- Grip for a small indoor robot that steers by its two wheels.
- Plastic rim: 23.4 mm across and 5.4 wide. Round its middle runs a ridge 0.4 high, 1.6 wide on top and 2.4 at its foot.
- The axle is to run 14.3 mm above the floor, and up to 0.5 more does no harm.
- Each tyre carries 18 N at worst and must hold 12 N along a desk without turning or creeping on the rim.
- It must go on by hand or with a simple cone, without glue.
- Expect ±0.4 mm on any diameter in this kind of piece.
- 20,000 a year.

The grip on the rim has to survive the tolerance. A bore of 22.7 mm is 3% under the rim, and at its largest, 23.1, it is still stretched. A groove in the bore matches the rim's ridge and stops the tyre from walking sideways.

Natural rubber of 55 Shore A stretches on easily and grips desks well. The outside is moulded at 28.6 mm, which leaves nearly 3 mm of rubber on the rim and 2.55 over the ridge. Once stretched, the tread stands about 0.3 mm further out, within the allowance.

At 5 mm the tyre is a little narrower than the rim. Shoulders of 1.5 mm radius leave a flat tread of 2 mm, so the contact stays near the middle and turns scrub less. The ring is pressed between two plates and stripped off the core over its shallow groove.

The part in CadQuery (millimetres):

```python
"""Tyre. Moulded undersize, and stretched over the rim."""

import cadquery as cq

TYRE_R = 14.3
TYRE_W = 5
TYRE_SHOULDER = 1.5
TYRE_STRETCH = 0.35
RIM_R = 11.7
BEAD_H = 0.4
BEAD_W = 1.6


def bead(radius):
    """The ridge round the rim that keeps the tyre on, as (radius, z) points."""
    return [(radius, -BEAD_W / 2 - BEAD_H), (radius + BEAD_H, -BEAD_W / 2), (radius + BEAD_H, BEAD_W / 2), (radius, BEAD_W / 2 + BEAD_H)]


seat = RIM_R - TYRE_STRETCH
result = (
    cq.Workplane("XZ")
    .polyline([(seat, -TYRE_W / 2), *bead(seat), (seat, TYRE_W / 2), (TYRE_R, TYRE_W / 2), (TYRE_R, -TYRE_W / 2)])
    .close()
    .revolve(360, (0, 0), (0, 1))
    .edges(cq.selectors.RadiusNthSelector(-1))
    .fillet(TYRE_SHOULDER)
)
```
